Crews check a transformer's oil temperature with a 10 mm probe, without opening the tank. A brass head on the cover guides the probe in; this part continues below it into the oil. Heights are from the cover's top face, positive upward.

- The head has an 11 mm bore down to -14 mm, then a socket of 14.15 mm diameter down to -22 mm, its lower end. The part is held in that socket for good, oil-tight.
- The probe slides through both bores without catching.
- At least 60 mm of the probe's length stands beside oil, below the head.
- An earthed steel clamp lies at -100 mm. Stay at least 5 mm above it.
- Mineral oil up to 100 °C outside, air inside. Pressure from the oil side is about 18 kPa.
- The probe may be dropped in.
- 600 a year.

This is a blind tube, so the probe goes in and out while the oil stays sealed. I turn and drill it from brass C360, which conducts heat well and takes silver braze.

Outside it is 14 mm, which leaves 0.15 mm in the socket for the braze over 8 mm of length. The 11 mm bore matches the head's, so the probe meets no step, and the wall is 1.5 mm, thin enough to pass heat quickly.

The tube is 76 mm long and ends at -90 mm, 10 mm above the clamp. The bore's full diameter ends at -85 mm, so 63 mm of probe stands beside oil below the head.

The drill leaves a cone at the bottom. Under its tip there is still 3 mm of brass, twice the wall, because that is where a dropped probe lands. The lower outside edge has a 1 mm chamfer.

The part in build123d (millimetres):

```python
"""Pocket well."""

from math import radians, tan
from build123d import *

POCKET_BORE = 11
WELL_D = 14
WELL_Z = (-90, -14)
WELL_FLOOR = 5


def outline(points, plane=Plane.XZ):
    """A closed outline through (u, v) points; a third number rounds that corner."""
    with BuildSketch(plane) as sketch:
        with BuildLine():
            Polyline(*[p[:2] for p in points], close=True)
        make_face()
        for u, v, radius in [p for p in points if len(p) == 3]:
            fillet(sketch.vertices().sort_by_distance((u, v, 0))[0], radius)
    return sketch.sketch


# The blind tube that stands in the top oil
r, bore, (low, top) = WELL_D / 2, POCKET_BORE / 2, WELL_Z
with BuildPart() as part:
    revolve(outline([(0, low), (r - 1, low), (r, low + 1), (r, top), (bore, top), (bore, low + WELL_FLOOR), (0, low + WELL_FLOOR - bore * tan(radians(20)))]), Axis.Z)

result = part.part
```
